A vehicle's steering unit has a ring that turns with the wheel and carries a scribed line for straight ahead. This part is the fixed mark beside it, read by a fitter.

- Held under the head (Ø16) of an M10 screw, 118 mm from the steering axis, on a flat steel plate. The screw is one of six that hold the fixed bearing ring to the plate.
- The plate's opening has a radius of 107 mm. Inside it, a fixed bearing ring lies 1 mm below the plate's face.
- The turning ring has a radius of 100 mm and lies 1 to 3 mm above the plate's face. The mark must come close to it and never touch.
- No load but the screw's clamping.
- Indoors, with dust and damp; it must stay readable without paint.
- 400 a year.

A flat tab under a screw that is there anyway needs no hole of its own in the plate. It is laser cut from 1.5 mm sheet of stainless steel 1.4301, cold rolled to a yield strength of at least 350 N/mm². This doesn't rust and takes a line from a carbide scriber.

The tab is 28 x 28 mm with 1.5 mm corners. Its Ø11 hole sits 2 mm off the middle, so the inner edge lies 102 mm from the steering axis: 2 mm short of the turning ring, near enough to read a line against. The last 5 mm bridge the plate's opening and clear the bearing ring by 1 mm. The tab must be held square while its screw is tightened: turned by about 10°, a corner can touch the turning ring.

The sheet must be hard because of the screw. An M10 screw of class 8.8 clamps with about 28 kN, on 106 mm² under its head: about 260 N/mm², which the 350 of the hard sheet bears. Half-hard copper is easier to scribe but yields at about 200. It settles, the screw loses grip on the bearing ring, and retightening after the first run doesn't end that. Soft 1.4301 yields at about 230, too little for the 260 under the head, so the order must name the yield strength as well as the steel.

The part in build123d (millimetres):

```python
"""Index tab. The fixed mark against which straight ahead is scribed on the turning ring.

The origin is the screw's axis, on the plate's face; the steering axis lies 118 mm away, toward -X.
"""

from build123d import *

CLEAR = {3: 3.4, 4: 4.5, 5: 5.5, 6: 6.6, 8: 9, 10: 11, 12: 13}
TRACK_R = 118  # from the steering axis to the screw
TAB_W = 28
TAB_R = (102, 130)
TAB_T = 1.5  # stainless steel 1.4301, cold rolled to yield at 350 N/mm2 or more: the screw's head presses with 260

with BuildPart() as tab:
    with BuildSketch():
        with Locations((sum(TAB_R) / 2 - TRACK_R, 0)):
            RectangleRounded(TAB_R[1] - TAB_R[0], TAB_W, 1.5)
        Circle(CLEAR[10] / 2, mode=Mode.SUBTRACT)
    extrude(amount=TAB_T)

result = tab.part
```
